Inside a robot joint, the fixed ring of a strain wave gear needs a seat that ties it to the housing. Take the housing's web face as zero. The web has a 78 mm bore reaching down 6 mm, and twelve M4 screws on 89 mm from 0° come up through it, 8.4 mm beyond the face. The gear ring is 85 mm across and fills 16 to 26 mm; sixteen M4 × 16 on 75 mm from 0° hold it, and it must shift 0.1 mm any way while being centred. A 63 mm cup flexes inside. The motor, 102 mm across, lands at 22 mm, centres on the ring and is held by four M4 on 94 mm from 53° that reach 8 mm in. The housing bore is 103 mm. Twelve 8 mm ways for a long key, centred on 102 mm from 15°, must stay open. Web and motor each have a hole for a 3 mm pin, on 94 mm at 188°, which the pin enters by 3 mm. Torque peaks at 150 N m, or 286 N m when a brake is forced. The gear is greased. We need 9,000 a year.

Everything here is concentric, so the part is turned from 6061 and then drilled and milled.

A 77.96 mm spigot centres it in the web. Above that stands a flange of 102 mm diameter and 22 mm height. The gear ring sits 6 mm deep in an 85.2 mm recess, which gives the 0.1 mm of float on each side. The ring stands 4 mm proud, so the motor can centre on it directly. The 66.6 mm bore clears the flexing cup by about 1.8 mm.

Friction carries the torque. At 5 kN per screw, which class 12.9 gives at 4 N m, sixteen M4 on 75 mm hold 16 × 5,000 × 0.12 × 0.0375 = 360 N m, and twelve on 89 mm hold 320 N m. Both exceed 286.

The key ways become twelve half-round flutes in the rim, midway between the housing screws. Two 3 mm pin holes, one in each face, clock the case in the housing and the motor on the case.

The part in FreeCAD (millimetres):

```python
"""Large gear case. z runs from the joint's output seam, so the housing's web face, zero in the brief, is at z = 30."""

import math
import FreeCAD as App
import Part
from FreeCAD import Vector

LEAD = 0.5  # lead-in chamfer
PILOT_PLAY = 0.02
SPLINE_FLOAT = 0.1  # a side: a gauge on the cable tube centres the circular spline to 0.01 while its screws are tightened
DOWEL_GRIP = 0.02
PITCH, CORE, SINK, SUNK = 0.7, 3.3, 8, 4.4  # M4
CASE_DOWEL_OUT = 3  # two pins in the gear case clock it in the housing, and the motor on it

# circles of screws or pins: m, length, count, pcd, start
link = (4, 12, 12, 99, 15)  # output flange
race = (4, 25, 12, 89, 0)  # crossed roller bearing
spline = (4, 16, 16, 75, 0)  # gear, size 25
tie = (4, 60, 4, 94, 53)  # gear case and motor carrier
case_dowel = (3, 8, 1, 94, 188)

flange = 8  # output flange
race_width = 15  # crossed roller bearing
web, web_r = 6, 39  # housing
spline_r, spline_width, cup_height = 42.5, 10, 32  # gear, size 25
case_r, case_bore_r, spline_seat, plate_top, deck_z = 51, 33.3, 6, 102, 104  # gear case and motor carrier

# The stack of the joint, worked out from its parts.
race_z = flange + 1
web_z = race_z + race_width
case_z = web_z + web
gear_top = web_z + cup_height
spline_z = gear_top - spline_width
carrier_z = spline_z + spline_seat
motor_top = max(plate_top, deck_z)
flutes = (*link[:3], 2 * case_r, link[4])
race_seat = race_z + SUNK


def thread_depth(ring, grip):
    """The tap goes two pitches past the screw's tip."""
    return round(ring[1] - grip + 2 * PITCH, 1)


race_depth = thread_depth(race, case_z - race_seat)
spline_depth = thread_depth(spline, spline_width)
tie_depth = thread_depth(tie, deck_z - carrier_z)


def polar(radius, angle):
    return radius * math.cos(math.radians(angle)), radius * math.sin(math.radians(angle))


def angles(ring):
    m, length, count, pcd, start = ring
    return [start + k * 360 / count for k in range(count)]


def spots(ring, z):
    """The places of a circle of screws on a face."""
    return [Vector(*polar(ring[3] / 2, a), z) for a in angles(ring)]


def broken(profile):
    """The corners of a profile; a third number is the chamfer there."""
    corners = []
    for before, (r, z, *size), after in zip([profile[-1], *profile], profile, [*profile[1:], profile[0]]):
        if not size:
            corners.append((r, z))
            continue
        for other in (before, after):
            share = size[0] / math.dist((r, z), other[:2])
            corners.append((r + (other[0] - r) * share, z + (other[1] - z) * share))
    return corners


def half_section(profile):
    points = [Vector(r, 0, z) for r, z in broken(profile)]
    return Part.Face(Part.makePolygon([*points, points[0]]))


def drilled(places, d, depth, under=False):
    way = Vector(0, 0, 1 if under else -1)
    return [Part.makeCylinder(d / 2, depth, p, way) for p in places]


def tapped(places, m, depth, under=False):
    """Blind threads, drilled two pitches deeper."""
    return drilled(places, m, depth, under) + drilled(places, CORE, depth + 2 * PITCH, under)


def gear_case_profile():
    spigot, seat = web_r - PILOT_PLAY, spline_r + SPLINE_FLOAT
    return [(case_bore_r, web_z + 1, LEAD), (spigot, web_z + 1, LEAD), (spigot, case_z), (case_r, case_z, LEAD), (case_r, carrier_z, LEAD),
            (seat, carrier_z, LEAD), (seat, spline_z), (case_bore_r, spline_z, 0.3)]


def key_flutes():
    """A long key passes along these from the cap's end to every flange screw."""
    return drilled(spots(flutes, motor_top), SINK, motor_top - case_z)


def case_dowel_depth():
    return case_dowel[1] - CASE_DOWEL_OUT + 1.5


# the revolve starts in a flute, which takes away the seam of the outer faces
section = half_section(gear_case_profile()).rotated(Vector(0, 0, 0), Vector(0, 0, 1), flutes[4])
case = section.revolve(Vector(0, 0, 0), Vector(0, 0, 1), 360)

case = case.cut(tapped(spots(race, case_z), race[0], race_depth, True))
case = case.cut(tapped(spots(spline, spline_z), spline[0], spline_depth))
case = case.cut(tapped(spots(tie, carrier_z), tie[0], tie_depth))
case = case.cut(drilled(spots(case_dowel, case_z), case_dowel[0] - DOWEL_GRIP, case_dowel_depth(), True)
                + drilled(spots(case_dowel, carrier_z), case_dowel[0] - DOWEL_GRIP, case_dowel_depth()))
case = case.cut(key_flutes())

result = case
Part.show(result)
```
